Near the end of its stroke, a piston slides over a fixed 6 mm plug. A seal inside the piston must then trap the air in front of the piston. When the stroke reverses, air arrives through the plug's 3 mm bore, behind the seal, and must get past it freely onto the whole piston face.

- Groove in the piston: 10 mm in diameter, 3.2 mm wide.
- Openings beside it: 7 mm at the back, 8 mm at the front, toward the chamber.
- The plug has a tapered nose, 4.6 mm at its tip, and may arrive slightly off centre at 1 m/s.
- Trapped air may peak at 15 bar.
- There is no room for a separate check valve.
- 5 to 60 °C, light grease, 6,000 a year.

The seal has to be its own check valve, so it floats. It is 2.8 mm long in a 3.2 mm groove. The entering plug and the trapped air push its heel onto the back wall, and a lip 5.4 mm across when free closes on the plug.

On the return, air lifts the heel 0.4 mm off the wall. The way round must not choke the 7.1 mm² of the plug's bore:

- under the heel: π × 7 × 0.4 = 8.8 mm²;
- round the 9 mm heel in the 10 mm groove: 15 mm²;
- through six notches in the rim, 1.5 mm wide and 0.9 high: 8.1 mm².

Without the notches the rim would shut against the front wall. The rim is 9.8 mm across and keeps the seal centred for the plug. It is moulded in NBR, and the half that forms the V also forms the notches.

CAD program (CadQuery, mm):

```python
"""Cushion seal. A check valve. The entering boss pushes its heel onto the groove's back wall and traps the cushion's air.
Return air lifts it off that wall, and passes round it and through the notches onto the whole piston."""

import cadquery as cq

BOSS_D = 6
CUP_LIP_T, CUP_SQUEEZE = 0.65, 0.3  # the lip's thickness at its tip, and how far it is drawn into the plug that it seals on
CUSHION_SEAL_L = 2.8
CUSHION_HEEL_D, CUSHION_HEEL_L, CUSHION_RIM_D, CUSHION_RIM_T = 9, 1.9, 9.8, 0.9  # the cushion seal floats: air passes round its heel, and its rim centres it
CUSHION_V_D, CUSHION_V_W = 7.2, 0.3  # the floor between its lip and its rim
NOTCHES, NOTCH_W, NOTCH_DRAFT = 6, 1.5, 3  # in the cushion seal's rim
SIDES = (-1, 1)


def cushion_seal_hollow():
    """The V between the cushion seal's rim and its lip, as (r, z)."""
    floor = [((CUSHION_V_D - side * CUSHION_V_W) / 2, CUSHION_HEEL_L) for side in SIDES]
    return [(CUSHION_RIM_D / 2 - CUSHION_RIM_T, CUSHION_SEAL_L), *floor, (BOSS_D / 2 - CUP_SQUEEZE + CUP_LIP_T, CUSHION_SEAL_L)]


def cushion_seal_notches():
    """They cut the rim down to the heel, from the middle of the V outward."""
    return (
        cq.Workplane("XY")
        .workplane(offset=CUSHION_HEEL_L)
        .polarArray((CUSHION_V_D + CUSHION_SEAL_L) / 2, 0, 360, NOTCHES)
        .rect(CUSHION_SEAL_L, NOTCH_W)
        .extrude(CUSHION_SEAL_L, taper=-NOTCH_DRAFT)
    )


r, heel = BOSS_D / 2, CUSHION_HEEL_D / 2
section = [(r + 0.1, 0), (heel, 0), (heel, CUSHION_HEEL_L), (CUSHION_RIM_D / 2, CUSHION_SEAL_L), *cushion_seal_hollow(), (r - CUP_SQUEEZE, CUSHION_SEAL_L)]
seal = cq.Workplane("XZ").polyline(section).close().revolve(360, (0, 0, 0), (0, 1, 0))

result = seal.cut(cushion_seal_notches())
```
